In a robotic hand, a small motor turns a lead screw through one pair of spur gears. This is the gear on the screw; 120 a year are needed.

Measured from the screw's collar, against which the gear stands:
- The shaft is 2.98 mm in diameter and 5.6 mm long. Its last 3.2 mm have a flat, 1.2 mm from the centre.
- The mating gear, of aluminium, has 34 teeth of module 0.4 and 20 degrees. It is 2.4 mm wide, level with the collar's face, on a centre 12.0 mm away.
- Beyond 4.9 mm there is only a round recess, 7.4 mm in diameter, down to 6.0 mm.
- The screw should turn 1.3 times as fast as the motor's gear, at about 1,400 rpm, with up to 78 N mm.
- Both directions are used, so play must be small. The gear must come off again.

The centre distance fixes the count: 12.0 mm at module 0.4 is 60 teeth in all, so 26 remain, and 34/26 gives the 1.31. There is no undercut at 26 teeth.

At 78 N mm the tooth force is 78/5.2 = 15 N, and the root has about 45 MPa over the full 2.4 mm width. Strength is no problem. Wear counts more, since each tooth here meets its mate more often than the large gear's do, so this one is 303 stainless against the aluminium. The teeth are thinned by 0.04 mm, for a little backlash.

The blank is turned with a hub on one side, 6.6 mm in diameter and 3.2 mm long. That is less than the teeth's root, so the hob runs out freely over it, and it fits the 7.4 mm recess. Teeth and hub together are 5.6 mm long, as the shaft is. A radial M2 thread in the hub's middle takes a set screw on to the flat, so the gear comes off again.

The part in build123d (millimetres):

```python
"""Screw pinion."""

from collections import namedtuple
from math import acos, atan, cos, pi, radians, sin, tan
from build123d import *

LEAD_IN = 0.3  # chamfer on holes marked sunk; this gear has none
MODULE = 0.4
PINION_TEETH = 26
BACKLASH = 0.04
TOOTH_W = 2.4
HUB_L = 3.2
HUB_D = 6.6
SHAFT_D = 3
ON_FLOOR = (Align.CENTER, Align.CENTER, Align.MIN)
PITCH = {1.6: 0.35, 2: 0.4, 2.5: 0.45, 3: 0.5, 4: 0.7, 8: 1.25}  # ISO coarse threads
Y = Vector(0, 1, 0)
Z = Vector(0, 0, 1)


def outline(corners):
    """The face inside corners (u, v) or (u, v, radius)."""
    with BuildSketch() as sketch:
        with BuildLine():
            Polyline(*[c[:2] for c in corners], close=True)
        make_face()
        for u, v, r in (c for c in corners if len(c) > 2):
            fillet(sketch.vertices().sort_by_distance((u, v, 0))[0], r)
    return sketch.sketch


Drilling = namedtuple("Drilling", "at along d depth tap ream blind flat sunk", defaults=(0, False, False, False, False))


def drilled(holes):
    """The room that these holes take; threads are plain, at the major diameter."""
    rooms = []
    for hole in holes:
        axis = Plane(origin=hole.at, z_dir=hole.along)
        core = hole.d - PITCH[hole.d] if hole.tap else hole.d
        room = Solid.make_cylinder(core / 2, hole.depth or LEAD_IN, axis)
        if hole.sunk:
            room = room.fuse(Solid.make_cone(hole.d / 2 + LEAD_IN, hole.d / 2 - LEAD_IN, 2 * LEAD_IN, axis))
        if hole.tap:
            room = room.fuse(Solid.make_cylinder(hole.d / 2, hole.tap, axis))
        if hole.blind and not hole.flat:
            room = room.fuse(Solid.make_cone(core / 2, 0, core / 2 / tan(radians(59)), axis.offset(hole.depth)))
        rooms.append(room.clean())
    return rooms


def teeth(count, module, backlash, helix=0):
    """The section of an involute wheel with a tooth on +x; module and 20 degrees of pressure angle are normal to the tooth."""
    pitch_r, pressure = count * module / cos(radians(helix)) / 2, atan(tan(radians(20)) / cos(radians(helix)))
    base_r, root_r, tip_r = pitch_r * cos(pressure), pitch_r - 1.25 * module, pitch_r + module
    half = pi / (2 * count) - backlash / (2 * pitch_r) + tan(pressure) - pressure
    flank = [(r, half - tan(a := acos(min(base_r / r, 1))) + a) for r in (root_r + (tip_r - root_r) * k / 4 for k in range(5))]
    tooth = [(r, -a) for r, a in flank] + flank[::-1]
    return outline([(r * cos(a + 2 * pi * k / count), r * sin(a + 2 * pi * k / count)) for k in range(count) for r, a in tooth])


HUB_SET_HOLE = Drilling((0, -HUB_D / 2, TOOTH_W + HUB_L / 2), Y, 2, HUB_D / 2 - 1, tap=HUB_D / 2 - 1)
count = PINION_TEETH

with BuildPart() as gear:
    extrude(teeth(count, MODULE, BACKLASH), amount=TOOTH_W, dir=Z)
    Cylinder(HUB_D / 2, TOOTH_W + HUB_L, align=ON_FLOOR)
    Hole(SHAFT_D / 2)
    add(drilled([HUB_SET_HOLE]), mode=Mode.SUBTRACT)

result = gear.part
```
